Two sections of a 10 kV winding are joined in series outside the coil, by a removable conductor between two studs.

1. The studs are M16, 48.4 mm apart, with their axes parallel.
2. Each has a flat brass contact face 22 mm in diameter, which stands 1 mm proud of a resin boss 44 mm across. The two faces are level.
3. The studs are cast in, so allow for a few tenths of a millimetre in their spacing.
4. Spring washers 31.5 mm across, or collars 36 mm across, press on the other side.
5. Current is 33.3 A, 47 A at overload, and 0.56 kA for 2 s.
6. Avoid sharp corners, which would raise the electric field.
7. Six per transformer, so 1,800 a year.

Copper plate 4 mm thick, laser-cut flat and then rounded at its edges, is all this needs: the faces are level, so there is nothing to bend.

Current doesn't set the size. Across a hole the section is (42 − 17) × 4 = 100 mm², less 1 at the rounded edges, which is 0.34 A/mm² in service and under 6 A/mm² in a fault. The hardware does: at 42 mm wide, the strap backs the whole of a 36 mm collar, and still lies within the 44 mm boss.

The ends are full half circles about the studs, so the outline has no corner where the field could gather. The edges of the two faces are another matter: the laser leaves them square and sharp, which would miss point 6. So both outer edges have a 1 mm radius, all the way round; the flat is then still 40 mm wide, which backs the 36 mm collar. The holes' edges stay square, as the studs' faces and the hardware cover them. The two 17 mm holes give 1 mm of play on M16, which takes up the casting's error in spacing without pulling the studs sideways.

CAD program (build123d, mm):

```python
"""Series link."""

from functools import cache
from math import dist
from build123d import *

STUD_HOLE = 17
CAP_STUD = (6, 21)
NUT_STUD = (-18, -21)
LINK_W = 42
LINK_T = 4
LINK_R = 1


def link(span, width, t, hole):
    with BuildPart() as strap:
        with BuildSketch():
            SlotCenterToCenter(span, width)
            with GridLocations(span, 0, 2, 1):
                Circle(hole / 2, mode=Mode.SUBTRACT)
        extrude(amount=t)
    return strap.part


@cache
def make_series_link():
    plain = link(dist(CAP_STUD, NUT_STUD), LINK_W, LINK_T, STUD_HOLE)
    with BuildPart() as strap:
        add(plain)
        # Round the outline only, against the field; the holes' edges are covered
        fillet([edge for face in strap.faces().filter_by(Axis.Z) for edge in face.outer_wire().edges()], LINK_R)
    return strap.part


result = make_series_link()
```
